- Shuts the charging socket of an artificial knee against rain, and must not get lost.
- Datum: the socket's axis and the top of its flange; y forward, z up.
- The socket's hole is 3.7 mm across; a contact pin stands in it up to z = -3.4.
- A channel 6 mm wide leads from it to the front, 60° from the x axis. In it, 9 mm from the socket, is a 2 mm hole through metal whose underside is at z = -7.9.
- The frame's rim ahead has a notch 10 mm wide, centred at x = 7.5, with its floor at z = -0.4. The rim's top is at z = 2.1, its front face at y = 14.2.
- A moving plate passes overhead at z = 3.6, as far forward as y = 13.2.
- Opened daily, by fingers, with the knee bent.
- 4,000 yearly.

Daily opening and a tether that has to squeeze through a hole call for a rubbery plastic, so the cap is moulded in TPU in one piece.

The plug is 3.8 mm across in a 3.7 mm hole and 3 mm long. It is hollow, so it gives as it goes in. The cap and its strap are only 1 mm thick and pass 2.6 mm under the moving plate. The strap is 5 mm wide, follows the channel and leaves through the notch.

The plate swings clear as the knee bends, but comes back to 2.6 mm over the strap. That is too low for a tab that fingers can grip, so the pull tab stands in front of plate and rim: 10.5 mm wide, 17 mm high, 1.6 mm thick and leaning forward.

The tether is 1.6 mm thick and slides in the 2 mm hole. Its 2.8 mm barb is pushed through once and then catches underneath. It lets the cap rise 10 mm, enough to free the plug and turn the cap aside.

CAD program (build123d, mm):

```python
"""Port cap. A hollow plug on a strap, with a tab to pull it by, and a barbed tether that slides in the metal beside the socket.
The brief's datum lies at y = 30.8, z = 439.9 here."""

import math
from build123d import *

JACK_Y = 30.8
JACK_Z = 438.5
JACK_FLANGE = 1.4
TETHER_AT = 9
TETHER_D = 1.6
TETHER_BARB = 2.8
TETHER_LENGTH = 21
PORT_CAP_D, PORT_CAP_THICK, PORT_STRAP, PORT_STRAP_BEARING = 8.4, 1, 5, 60
PORT_TAB_X, PORT_TAB_Y, PORT_TAB_TOP, PORT_TAB_THICK = (5.5, 16), (45.2, 46.8), 457, 1.6


def way(degrees):
    return Vector(math.cos(math.radians(degrees)), math.sin(math.radians(degrees)))


def rounded(points, closed=True):
    """A wire through corners (x, y) or (x, y, radius)."""
    spots, runs = [Vector(*p[:2]) for p in points], []
    for k, (p, at) in enumerate(zip(points, spots)):
        if len(p) < 3 or not p[2]:
            runs.append((at,))
            continue
        a, b = (spots[k - 1] - at).normalized(), (spots[(k + 1) % len(spots)] - at).normalized()
        half = math.radians(a.get_angle(b)) / 2
        runs.append((at + a * (p[2] / math.tan(half)), at + (a + b).normalized() * (p[2] / math.sin(half) - p[2]), at + b * (p[2] / math.tan(half))))
    edges = []
    for k, run in enumerate(runs):
        if len(run) == 3:
            edges.append(Edge.make_three_point_arc(*run))
        onward = runs[(k + 1) % len(runs)][0]
        if (closed or k < len(runs) - 1) and (onward - run[-1]).length > 1e-6:
            edges.append(Edge.make_line(run[-1], onward))
    return Wire(edges)


def prism(points, plane, reach=200):
    """A rounded outline, extruded to both sides of its plane."""
    return Solid.extrude(plane.offset(-reach) * Face(rounded(points)), plane.z_dir * 2 * reach)


def turned(profile):
    """A profile of (radius, z) revolved about z."""
    return Solid.revolve(Plane.XZ * Face(rounded(profile)), 360, Axis.Z)


TETHER = Vector(0, JACK_Y) + way(PORT_STRAP_BEARING) * TETHER_AT
PORT_CAP_Z = JACK_Z + JACK_FLANGE


def rear_view(y):
    """Sketches on it are in x and z, and are extruded backward."""
    return Plane.XZ.offset(-y)


def port_way(d, width, length):
    """From above: a round over the charging socket, and a strip from there to the front."""
    with BuildSketch() as sketch:
        with Locations((0, JACK_Y)):
            Circle(d / 2)
            Rectangle(length, width, PORT_STRAP_BEARING, align=(Align.MIN, Align.CENTER))
    return sketch.face()


def before_port_tab():
    """From the side: the foot and the top of the tab's front face."""
    return [(PORT_TAB_Y[0] + PORT_TAB_THICK, PORT_CAP_Z), (PORT_TAB_Y[1] + PORT_TAB_THICK, PORT_TAB_TOP)]


tether, barb = TETHER_D / 2, TETHER_BARB / 2
with BuildPart() as part:
    extrude(Plane.XY.offset(PORT_CAP_Z) * port_way(PORT_CAP_D, PORT_STRAP, 22), PORT_CAP_THICK)
    split(bisect_by=rear_view(PORT_TAB_Y[0] + PORT_TAB_THICK / 2))
    add(prism([*before_port_tab(), (PORT_TAB_Y[1], PORT_TAB_TOP), (PORT_TAB_Y[0], PORT_CAP_Z)], Plane.YZ.offset(sum(PORT_TAB_X) / 2), (PORT_TAB_X[1] - PORT_TAB_X[0]) / 2))
    with Locations((0, JACK_Y, PORT_CAP_Z)):
        add(turned([(1.2, -3), (1.7, -3), (1.9, -2.4), (1.9, 0), (1.2, 0)]))
    with Locations(TETHER + (0, 0, PORT_CAP_Z - TETHER_LENGTH)):
        add(turned([(0, 0), (0.6, 0), (barb, 2.5), (barb, 3), (tether, 3), (tether, TETHER_LENGTH), (0, TETHER_LENGTH)]))

result = part.part
```
